Design the piece that fixes a belt pulley to the end of a ball screw without play, yet lets it come off for a belt change. Datum is the shoulder on the screw, 20 mm across with a 0.7 mm chamfer. Behind it stands a 15 mm stub, 22 mm long, with a 5 x 5 x 14 mm key centred at 9 mm in a 3 mm deep keyway.

The pulley's front face must end up level with the shoulder. It is 24 mm long and has a taper bore, 27.6 mm in front and 30 mm behind, with three M4 threads on a 38 mm circle in its rear face. A cover leaves a space 51 mm across that ends at 32.7 mm; M4 button heads are 2.2 mm high. Torque reverses, up to 7.2 Nm at 3,000 rpm. We build 500 a year.

A key alone would rattle when the torque reverses, so the sleeve must grip. It is turned from stainless 303 with the pulley's 1:10 taper, and slit through on one side. Three M4 screws pull the pulley up the taper and close the slit onto the stub.

The 15.02 mm bore slides on freely, and the front face stops on the shoulder, which sets the pulley's place. Only a 0.2 mm chamfer is taken there, so that a face is left to bear. The keyway lies opposite the 1.5 mm slit. If the key took the whole torque, it would see 960 N, about 53 MPa on 9 x 2 mm of flank.

The flange is 45 mm across and 3.5 mm thick and starts 1 mm behind the pulley, which leaves room to draw. The screw heads end at 30.7 mm, 2 mm short of the cover. Two tapped holes in the flange take screws that push the pulley off again.

The model, in OpenSCAD:

```openscad
// Screw taper sleeve.

$fn = 96;
eps = 0.01;

EDGE = 0.5;  // lead-in chamfer
CLEARANCE = 4.5;  // M4
STUB_D = 15;
SCREW_KEY_W = 5;
SCREW_KEY_DEPTH = 3;
BELT_W = 20;
PULLEY_FLANGE_T = 1.5;
PULLEY_FACE = BELT_W + 1;
PULLEY_L = PULLEY_FACE + 2 * PULLEY_FLANGE_T;
TAPER_D = 30;
TAPER = 1 / 10;
TAPER_GAP = 1;
TAPER_FLANGE_D = 45;
TAPER_FLANGE_T = 3.5;
TAPER_TOP = PULLEY_L + TAPER_GAP + TAPER_FLANGE_T;
// over the bought shafts and keys; the small chamfer leaves a face for the shoulder
SLIDE_PLAY = 0.02;
SLIT_W = 1.5;
KEY_PLAY = 0.03;
KEY_ROOM = 0.3;
STOP_EDGE = 0.2;
DRAW_PCD = 38;
DRAW_HOLES = [0, 120, 240];
JACK_HOLES = [90, 270];
JACK_D = 4;

// From the axis to the roof of a hub's keyway.
keyway_top = STUB_D / 2 - SCREW_KEY_DEPTH + SCREW_KEY_W + KEY_ROOM;

bore = STUB_D + SLIDE_PLAY;
nose_d = TAPER_D - TAPER * PULLEY_L;

// Half section of the turned sleeve, to revolve about Z.
module section() {
    polygon([
        [bore / 2, STOP_EDGE],
        [bore / 2 + STOP_EDGE, 0],
        [nose_d / 2 - EDGE, 0],
        [(nose_d + TAPER * EDGE) / 2, EDGE],
        [(TAPER_D + TAPER * TAPER_GAP) / 2, PULLEY_L + TAPER_GAP],
        [TAPER_FLANGE_D / 2, PULLEY_L + TAPER_GAP],
        [TAPER_FLANGE_D / 2, TAPER_TOP],
        [bore / 2, TAPER_TOP]
    ]);
}

module flange_holes(d, angles) {
    for (a = angles)
        rotate([0, 0, a])
            translate([DRAW_PCD / 2, 0, TAPER_TOP - TAPER_FLANGE_T - eps])
                cylinder(d = d, h = TAPER_FLANGE_T + 2 * eps);
}

difference() {
    rotate_extrude() section();

    // keyway
    translate([0, -(SCREW_KEY_W + KEY_PLAY) / 2, -eps])
        cube([keyway_top, SCREW_KEY_W + KEY_PLAY, TAPER_TOP + 2 * eps]);

    // slit
    translate([-TAPER_FLANGE_D, -SLIT_W / 2, -eps])
        cube([TAPER_FLANGE_D, SLIT_W, TAPER_TOP + 2 * eps]);

    flange_holes(CLEARANCE, DRAW_HOLES);
    flange_holes(JACK_D, JACK_HOLES);
}
```
